Two planetary stages in a wheel hub drive one internal gear, which turns the wheel. Datum: the outboard end face of the hub sleeve.

- Planets: three in each row, 34 teeth, module 1, 20°, centres on a 25.5 mm radius. One row lies 14.4 to 22.4 mm inside the datum; the other from 5.4 mm inside to 2.6 mm outside.
- The wheel must turn once for five turns of a 17-tooth sun whose planets stand still.
- Peak torque: 60 N m from the inner row, 10 N m from the outer.
- Sleeve: bore 99.97 mm, end face 120 mm across, free to 30 mm deep; six M4 threads on a 109 mm circle.
- A cover closes the outboard side under the same screws, centred by an 88.96 mm spigot, 1.5 mm long. An O-ring in the cover's face, 98 mm in mean diameter, needs a plain face to seal on.
- Grease stays in, water out.
- 600 a year.

Five to one from 17 teeth means 85 teeth, and both rows have the same size, so one toothed bore serves both. It runs straight through, which lets it be broached in one pass. The 89 mm recess at the outboard end is wider than the 87.5 mm tooth roots, so the tool runs clear.

Each inner planet pushes with 60 / (3 x 0.0425) = 470 N on 8 mm of tooth. I turn the ring from 42CrMo4, broach it, harden it to 45 HRC, then grind the spigot, recess and face. The teeth reach 0.8 mm inside the pitch circle instead of 1.0, so their tips clear the planets' root fillets.

The 99.9 mm spigot enters the sleeve by 23 mm and has an O-ring groove. A 5 mm flange, 120 mm across with six 4.5 mm holes, is clamped between sleeve and cover. The recess is 1.8 mm deep, so the cover's spigot never bottoms and the flange alone bears.

CAD program (FreeCAD, mm):

```python
"""Ring gear. z points outboard; the brief's datum, the sleeve's end face, lies at z = 99.5."""

from math import acos, cos, degrees, dist, pi, radians, sin, tan

import FreeCAD as App
import Part
from FreeCAD import Vector

CLEAR = {2.5: 2.9, 3: 3.4, 4: 4.5, 5: 5.5, 6: 6.6, 8: 9}  # clearance holes, ISO 273 medium
SPIGOT_PLAY = 0.1
MAIN_OD = 100
MODULE = 1
RING_TEETH = 85
BACKLASH = 0.1
RING_ADDENDUM = 0.8  # its tips clear the fillets of the planets
SHELL_Z = (23, 99.5)
SHELL_D = 120
RING_Z, RING_FLANGE, RING_RECESS, HUB_PCD, HUB_SCREWS = (76.5, 102.7), 5, 89, 109, 6
COVER_Z = SHELL_Z[1] + RING_FLANGE
CORD_DEPTH = 1.6
CORD_SLOT = 2.7
RING_GROOVE_Z = 90


def polar(radius, angle):
    return Vector(radius * cos(radians(angle)), radius * sin(radians(angle)), 0)


def chamfered(points):
    """A closed row of points; a third number breaks that corner."""
    out = []
    for before, p, after in zip([points[-1], *points], points, [*points[1:], points[0]]):
        if len(p) > 2:
            for q in (before, after):
                out.append(tuple(a + (b - a) * p[2] / dist(p[:2], q[:2]) for a, b in zip(p[:2], q[:2])))
        else:
            out.append(p)
    return out


def section(points):
    """The half section of a turned piece, from (diameter, z, chamfer)."""
    corners = [Vector(x, 0, z) for x, z in chamfered([(p[0] / 2, *p[1:]) for p in points])]
    return Part.Face(Part.makePolygon([*corners, corners[0]]))


def teeth(count, addendum=1.0, dedendum=1.25, backlash=BACKLASH):
    """Involute spur teeth, 20 degrees, the first on +x."""
    pitch = MODULE * count / 2
    base, tip, root = pitch * cos(radians(20)), pitch + addendum * MODULE, pitch - dedendum * MODULE
    involute = lambda r: degrees(tan(acos(base / r)) - acos(base / r))
    half = lambda r: degrees((pi * MODULE / 2 - backlash) / (2 * pitch)) + involute(pitch) - involute(max(r, base))
    flank = (max(base, root), pitch, tip)
    edges = []
    for middle in (360 * k / count for k in range(count)):
        rising, falling = ([polar(r, middle + side * half(r)) for r in flank] for side in (-1, 1))
        edges += [Part.Arc(*rising).toShape(), Part.LineSegment(rising[2], falling[2]).toShape(), Part.Arc(*falling[::-1]).toShape()]
        gap = [falling[0], polar(root, middle + half(root)), polar(root, middle + 360 / count - half(root)), polar(flank[0], middle + 360 / count - half(root))]
        edges += [Part.LineSegment(a, b).toShape() for a, b in zip(gap, gap[1:]) if a.distanceToPoint(b) > 1e-6]
    return Part.Face(Part.Wire(edges))


def circle_of(pcd, count, start=0):
    return [polar(pcd / 2, start + 360 * k / count) for k in range(count)]


HUB_POINTS = circle_of(HUB_PCD, HUB_SCREWS)


def cord_groove(d, z):
    return [(d, z), (d - 2 * CORD_DEPTH, z), (d - 2 * CORD_DEPTH, z + CORD_SLOT), (d, z + CORD_SLOT)]


RING_BORE = MODULE * (RING_TEETH - 2 * RING_ADDENDUM)
RING_SPIGOT = MAIN_OD - SPIGOT_PLAY
RING_OUT = [(RING_SPIGOT, RING_Z[0], 1), *cord_groove(RING_SPIGOT, RING_GROOVE_Z), (RING_SPIGOT, SHELL_Z[1]), (SHELL_D, SHELL_Z[1], 0.3), (SHELL_D, COVER_Z, 0.3)]
RING_IN = [(RING_RECESS, COVER_Z, 0.3), (RING_RECESS, RING_Z[1]), (RING_BORE - 1, RING_Z[1]), (RING_BORE - 1, RING_Z[0])]


def ring_gaps():
    return teeth(RING_TEETH, 1.25, RING_ADDENDUM, -BACKLASH)


ring = section([*RING_OUT, *RING_IN]).revolve(Vector(0, 0, 0), Vector(0, 0, 1), 360)
ring = ring.cut(ring_gaps().extrude(Vector(0, 0, COVER_Z)))
ring = ring.cut([Part.makeCylinder(CLEAR[4] / 2, COVER_Z, p) for p in HUB_POINTS])

result = ring
Part.show(result)
```
